- Foot that holds a guard frame to the side housing of a plate shear. Each of the two frames has an upper and a lower foot, 1400 mm apart in height.
- Datum: the middle of the foot on the housing's upright rear edge, which is 60 mm wide.
- The edge has two M10 threads, 20 mm deep, 40 mm above and 40 mm below the datum.
- A 40 mm square steel tube runs straight back from the foot, centred on the datum. A key must still reach the screws.
- A fence sheet begins 15 mm behind the edge. At the lower foot, the fence's flange lies on the edge from 65 mm above the datum.
- Load: the frame weighs 35 kg, centred 620 mm behind the housing, and pulls the upper foot with 35 × 9.81 × 0.62 / 1.4 = 152 N.
- Indoors. 240 a year.

A flat rectangle does this job: 50 × 110 × 10 mm, with a hole for a screw above and below the tube.

The 50 mm width keeps it 5 mm inside the housing's edge on both sides and still leaves 5 mm beside the tube for a weld. From each hole's centre to the tube is 20 mm, so an M10 cap head 16 mm across has 12 mm free for the seam. The 11 mm holes give 1 mm of play to line the frame up. The height of 110 mm ends 10 mm short of the fence's flange.

Strength isn't what sizes it. Half the pull at each screw bends the plate with 76 × 20 = 1520 Nmm, or 1520 / (50 × 10² / 6) = 2 MPa. The 10 mm thickness leaves 5 mm to the fence sheet.

It is laser-cut from S235, which welds to the tube.

The model, in CadQuery:

```python
"""Barrier plate."""

import cadquery as cq

HOUSING_T = 60
BARRIER_PLATE_T = 10
BARRIER_SCREWS = 80

result = (
    cq.Workplane("XY")
    .rect(HOUSING_T - 10, BARRIER_SCREWS + 30)
    .extrude(BARRIER_PLATE_T)
    .faces(">Z")
    .workplane(origin=(0, 0, BARRIER_PLATE_T))
    .rarray(1, BARRIER_SCREWS, 1, 2)
    .hole(11)
)
```
